Under the nose of a crop-spraying drone, two pumps lie side by side and need a guard against dirt and splashes from ahead. Take the axis of the filter port between them as the origin, looking aft along it. The guard is carried by two pump brackets, whose flat noses lie in one plane at 100 mm to either side, each taking a 2.9 mm screw. The brackets are held to the moulded tank by M4 screws in 4.5 mm holes, and the tank's size scatters by 1%. The pumps' lugs come within about 7 mm of that plane. A ribbed filter cap, 40 mm across, stands out through the guard and is turned by hand. A wiring bundle that needs a 7.6 mm grip passes 17 mm toward the aircraft's left and 29.4 mm up. The tank's underside is about 45 mm above the axis. Pesticide wets everything here. Build rate: 20,000 a year.

This is a light cover with no load but its own shaking, in constant contact with chemicals. Glass-filled polypropylene resists them, and injection moulding makes the panel with its openings in one shot.

The panel is 2.2 mm thick and at most 268 x 70 mm. An 8 mm rim, sloped at 20°, turns back toward the pumps; it stiffens the flat sheet and leaves the mould easily. The top edge stands 38 mm above the filter axis, so it stays clear of the tank.

A 54 mm opening leaves 7 mm all round the filter cap. The bracket screws pass a plain 3.3 mm hole on the aircraft's left and, on its right, a slot 3.3 mm high and 7 mm long, lying along the panel's length. Two plain holes wouldn't take the tank's scatter: 1% of the 200 mm between them is 2 mm, and the screws' play in guard and brackets takes up only 0.9 mm. In the slot alone, the 2.9 mm screw can move 2.05 mm either way. The wiring sits in a 7.6 mm keyhole whose 5.2 mm slot runs out through the top edge. The bundle is pressed in from above and held without a clip, and comes out again when the guard is removed.

The part in FreeCAD (millimetres):

```python
"""Pump shield, in the aircraft's frame: X to its left, Y aft, Z up.
The filter axis lies at x = 0, z = 218, and the brackets' noses meet the panel at y = -231.8."""

import math
import FreeCAD as App
import Part
from FreeCAD import Vector

CLEAR = {2: 2.4, 2.2: 2.5, 2.5: 2.9, 2.9: 3.3, 3: 3.4, 3.5: 3.9, 4: 4.5, 5: 5.5, 6: 6.6}  # clearance holes
WALL = 2.2
PUMP_Z = 218
PUMP_BRACKET_X = 100
SHIELD_Y = -234
SHIELD_GRIP = (17, 247.4)
SHIELD_SLOT = 7  # the right screw passes a slot, which takes up the tank's scatter of 1%


def tan(degrees):
    return math.tan(math.radians(degrees))


def direction(degrees):
    return Vector(math.cos(math.radians(degrees)), 0, math.sin(math.radians(degrees)))


def shield_outline(y, inset=0.0):
    """The shield's rounded outline at y, moved inward by inset."""
    corners = [(-134, 186, 16, 180), (134, 186, 16, 270), (134, 256, 6, 0), (-134, 256, 6, 90)]
    arcs = []
    for x, z, r, start in corners:
        centre = Vector(x, y, z) - direction(start + 45) * (r * math.sqrt(2))
        arcs.append([centre + direction(start + turn) * (r - inset) for turn in (0, 45, 90)])
    edges = []
    for (a, m, b), following in zip(arcs, arcs[1:] + arcs[:1]):
        edges += [Part.Arc(a, m, b).toShape(), Part.makeLine(b, following[0])]
    return Part.Wire(edges)


def peg(x, z, d):
    """A pin along Y, d across, that passes right through the shield."""
    return Part.makeCylinder(d / 2, 10, Vector(x, rim + 1, z), Vector(0, -1, 0))


def prism(edges):
    """An extrusion of a closed profile at y = rim + 1 that passes right through the shield."""
    return Part.Face(Part.Wire(edges)).extrude(Vector(0, -10, 0))


rim, (x, z) = SHIELD_Y + 8, SHIELD_GRIP
shield = Part.makeLoft([shield_outline(rim), shield_outline(SHIELD_Y, 8 * tan(20))], True, True)
shield = shield.cut(Part.makeLoft([shield_outline(rim, 2.3), shield_outline(SHIELD_Y + WALL, 4.4)], True, True))
shield = shield.cut(peg(0, PUMP_Z, 54))
shield = shield.cut(peg(PUMP_BRACKET_X, PUMP_Z, CLEAR[2.9]))

y = rim + 1
r = CLEAR[2.9] / 2
x0, x1 = -PUMP_BRACKET_X - SHIELD_SLOT / 2 + r, -PUMP_BRACKET_X + SHIELD_SLOT / 2 - r
a, b = Vector(x0, y, PUMP_Z - r), Vector(x1, y, PUMP_Z - r)
c, d = Vector(x1, y, PUMP_Z + r), Vector(x0, y, PUMP_Z + r)
shield = shield.cut(prism([
    Part.makeLine(a, b),
    Part.Arc(b, Vector(x1 + r, y, PUMP_Z), c).toShape(),
    Part.makeLine(c, d),
    Part.Arc(d, Vector(x0 - r, y, PUMP_Z), a).toShape(),
]))

# keyhole that grips the tank's harness
r = 7.6 / 2
neck = z + math.sqrt(r ** 2 - 2.6 ** 2)
a, b = Vector(x - 2.6, y, neck), Vector(x + 2.6, y, neck)
c, d = Vector(x + 2.6, y, 270), Vector(x - 2.6, y, 270)
shield = shield.cut(prism([
    Part.Arc(a, Vector(x, y, z - r), b).toShape(),
    Part.makeLine(b, c),
    Part.makeLine(c, d),
    Part.makeLine(d, a),
]))

result = shield
Part.show(result)
```
